- Left cheek of a robot's wrist: it steadies the tilting unit and shelters its wires.
- Datum: tilt axis, on the joint plane with the forearm; x forward, z up, y outward.
- Forearm: M4 threads at x = −113 and −90, z = ±31; two 5 mm dowels, 5 mm proud, at (−101.5, ±33). Behind x = −130 its own shell has the full width; the cheek ends 0.3 mm short of it.
- A 40 × 52 × 7 mm ball bearing on the tilt axis, flush with the joint plane, must line up with a reducer in the opposite cheek.
- Wires with plugs come from the forearm behind x = −80 and enter the tilting unit through the bearing. They are clipped at (−56, −14), y = 12.5.
- Lid seat at y = 21.5; M4 screws at (−66, ±35) and (34, 0).
- The tilting unit turns 1 mm behind the joint plane.
- Radial load on the bearing: 750 N.
- 4,000 a year, for dry rooms.

The bearing's position matters most here, so the cheek is located by dowels and its screws only clamp. Two 5.02 mm holes, 66 mm apart, fit the forearm's pins. They are machined from the same side as the bearing seat.

A356, gravity die cast with a sand core, keeps the wrist light. Walls and floor are 5 mm. The seat is bored to 51.99 mm for a light press; a 5 mm ring surrounds it, and a 3 mm lip with a 48 mm hole stops the bearing and lets the wires through.

A 46 mm high window in the floor passes the plugs. At its front edge the 750 N act 80 mm away, and the remaining section bears about 60,000 / 13,000 mm³ = 5 MPa.

Posts carry the lid's screws and the clip. The rear end is open to the forearm's room.

The part in CadQuery (millimetres):

```python
"""Fork cable housing.

Here y counts from the forearm's middle plane: the joint plane, the brief's y = 0, lies at y = 37.5.
"""

import math
import cadquery as cq


def grid(us, vs):
    return [(u, v) for u in us for v in vs]


AXIS = [(0, 0)]
PITCH = {4: 0.7, 5: 0.8}
CLEAR = {4: 4.5}
LEAD_IN = 0.5
SNUG = 0.01
SEAM = 0.3  # gap where two shells butt
BEARING_THIN = (40, 52, 7)
DRAFT, FLANK_CROWN, SIDE_CROWN = 1.5, 4, 2
# x, half width along z, half height along y, corner radius
FORK = ((-182, 50, 51, 29), (-166, 49, 55, 27), (-128, 48, 71, 18), (-85, 48, 73, 16), (-25, 45, 73, 16), (0, 45, 73, 16))
FORK_STEP = 12
FORK_WALL = 5
STOCK = 1.5
COVER_SCREW = 4
FORK_GAP = 37.5
FORK_COVER_Y = 59
FORK_COVER_FROM = -130
FORK_COVER_SPOTS = grid((-66,), (-35, 35)) + [(34, 0)]
FORK_JOINT_SPOTS = grid((-113, -90), (-31, 31))
FORK_PIN_SPOTS = grid((-101.5,), (-33, 33))  # two dowels put the support bearing in line with reducer 5
FORK_BOLT_Y = FORK_GAP + 6
FORK_CLIP_SPOTS = [(-56, -14)]
FORK_CLIP_Y = 50


def row_outline(x, width, height, r):
    """The outline across X at x, width and height to both sides of the middle; drafted, crowned flanks and corners of radius r."""
    lean, low, high = (math.radians(t) for t in (DRAFT, FLANK_CROWN, 90 - SIDE_CROWN))
    a, b = width - r * (math.cos(low) - math.cos(high)), height - r * (math.sin(high) - math.sin(low))
    p, q, u, v = math.cos(lean) - math.cos(low), math.cos(high), math.sin(low) - math.sin(lean), 1 - math.sin(high)
    spots = [(width, 0)]
    for radius, first, last in (((a * v - b * q) / (p * v - u * q), lean, low), (r, low, high)):
        s, h = spots[-1]
        spots += [
            (s + radius * (math.cos(t) - math.cos(first)), h + radius * (math.sin(t) - math.sin(first)))
            for t in ((first + last) / 2, last)
        ]
    spots += [(0, height), *((-s, h) for s, h in spots[::-1])]
    return cq.Wire.assembleEdges([
        cq.Edge.makeThreePointArc(*(cq.Vector(x, -way * h, way * s) for s, h in spots[k:k + 3]))
        for way in (1, -1)
        for k in range(0, 10, 2)
    ])


def even(rows, step):
    """Rows at even steps, on curves that pass through the given ones and never overshoot them."""
    steps = [math.hypot(b[0] - a[0], max(abs(v - u) for u, v in zip(a[1:3], b[1:3]))) for a, b in zip(rows, rows[1:])]
    rates = [[(v - u) / h for u, v in zip(a, b)] for a, b, h in zip(rows, rows[1:], steps)]
    slopes = [rates[0], *([2 * p * q / (p + q) if p * q > 0 else 0 for p, q in zip(a, b)] for a, b in zip(rates, rates[1:])), rates[-1]]
    out, count = [], round(sum(steps) / step) + 1
    for i in range(count):
        s, k = i * sum(steps) / (count - 1), 0
        while k < len(steps) - 1 and s > steps[k]:
            s, k = s - steps[k], k + 1
        t, h = s / steps[k], steps[k]
        out.append([(1 + 2 * t) * (1 - t) ** 2 * a + t * (1 - t) ** 2 * h * p + t * t * (3 - 2 * t) * b + t * t * (t - 1) * h * q
                    for a, b, p, q in zip(rows[k], rows[k + 1], slopes[k], slopes[k + 1])])
    return out


def skin(wall=0):
    """The fork's outer body, lofted through its rows; with wall, the room inside it. A barrel closes the end row about the joint's axis."""
    last = len(FORK) - 1

    def inset(k, i):
        a, b = FORK[max(k - 1, 0)], FORK[min(k + 1, last)]
        return wall * math.hypot(1, (b[i] - a[i]) / (b[0] - a[0]))

    sized = [
        (x, width - inset(k, 1), height - inset(k, 2), max(r - max(inset(k, 1), inset(k, 2)), 3))
        for k, (x, width, height, r) in enumerate(FORK)
    ]
    wires = [row_outline(*row) for row in even(sized, FORK_STEP)]
    loft = cq.Solid.makeLoft(wires)

    half_space = cq.Solid.makeBox(400, 400, 200, cq.Vector(-200, -200, 0))
    half = cq.Face.makeFromWires(wires[-1]).intersect(half_space).Faces()[0]
    barrel = cq.Solid.revolve(half.outerWire(), [], 180, cq.Vector(0, 0, 0), cq.Vector(0, 1, 0))

    faces = [f for f in loft.Faces() + barrel.Faces() if f.geomType() != "PLANE"]
    faces.append(cq.Face.makeFromWires(wires[0]))
    return cq.Workplane(obj=cq.Solid.makeSolid(cq.Shell.makeShell(faces)))


def rods(spots, d, top, depth):
    """Round bodies at these (x, z) spots, from y = top down."""
    return cq.Workplane("XZ", origin=(0, top, 0)).pushPoints(spots).circle(d / 2).extrude(depth)


def tapped_holes(spots, d, top, depth):
    """They are drilled three pitches deeper than the thread."""
    core = round(d - PITCH[d] + 0.01, 1)
    return rods(spots, d, top + 0.5, depth + 0.5).union(rods(spots, core, top, depth + 3 * PITCH[d]))


# the room inside, with metal left round the holes
room = (
    skin(FORK_WALL)
    .intersect(cq.Workplane(origin=(0, FORK_GAP + FORK_WALL, 0)).box(600, 100, 600, centered=(True, False, True)))
    .cut(rods(AXIS, 62, FORK_GAP + 10, 40))
    .cut(rods(FORK_COVER_SPOTS, 13, FORK_COVER_Y + 30, 50))
    .cut(rods(FORK_JOINT_SPOTS, 12, FORK_BOLT_Y + 1, 6))
    .cut(rods(FORK_CLIP_SPOTS, 12, FORK_CLIP_Y + STOCK, 10 + STOCK))
)

# the housing's flat faces
limits = cq.Workplane(origin=(FORK_COVER_FROM + SEAM, FORK_GAP, 0)).box(
    300, FORK_COVER_Y - FORK_GAP, 300, centered=(False, False, True)
)

# cable passage
passage = (
    cq.Workplane("XZ", origin=(0, FORK_COVER_Y + 15, 0))
    .center((-145 - 80) / 2, 0)
    .rect(65, 46)
    .extrude(52)
    .edges("|Y")
    .fillet(6)
)

# tilt bearing seat, with a lead-in
seat_r = (BEARING_THIN[1] - SNUG) / 2
bearing_seat = (
    cq.Workplane("XY")
    .polyline([
        (0, FORK_GAP + BEARING_THIN[2]),
        (seat_r, FORK_GAP + BEARING_THIN[2]),
        (seat_r, FORK_GAP + LEAD_IN),
        (seat_r + LEAD_IN + 1.2, FORK_GAP - 1.2),
        (0, FORK_GAP - 1.2),
    ])
    .close()
    .revolve(360, (0, 0, 0), (0, 1, 0))
)

housing = (
    skin()
    .intersect(limits)
    .cut(room)
    .cut(rods(AXIS, 48, FORK_COVER_Y + 15, 52))
    .cut(passage)
    .cut(rods(FORK_JOINT_SPOTS, 8, FORK_BOLT_Y + 3, 3))
    .cut(rods(FORK_JOINT_SPOTS, CLEAR[4], FORK_BOLT_Y, 7))
    .cut(rods(FORK_PIN_SPOTS, 5.02, FORK_GAP + 7, 7))
    .cut(rods(FORK_CLIP_SPOTS, 16, FORK_CLIP_Y + 3, 3))
    .cut(bearing_seat)
    .cut(tapped_holes(FORK_COVER_SPOTS, COVER_SCREW, FORK_COVER_Y, 9))
    .cut(tapped_holes(FORK_CLIP_SPOTS, 5, FORK_CLIP_Y, 8))
)

result = housing
```
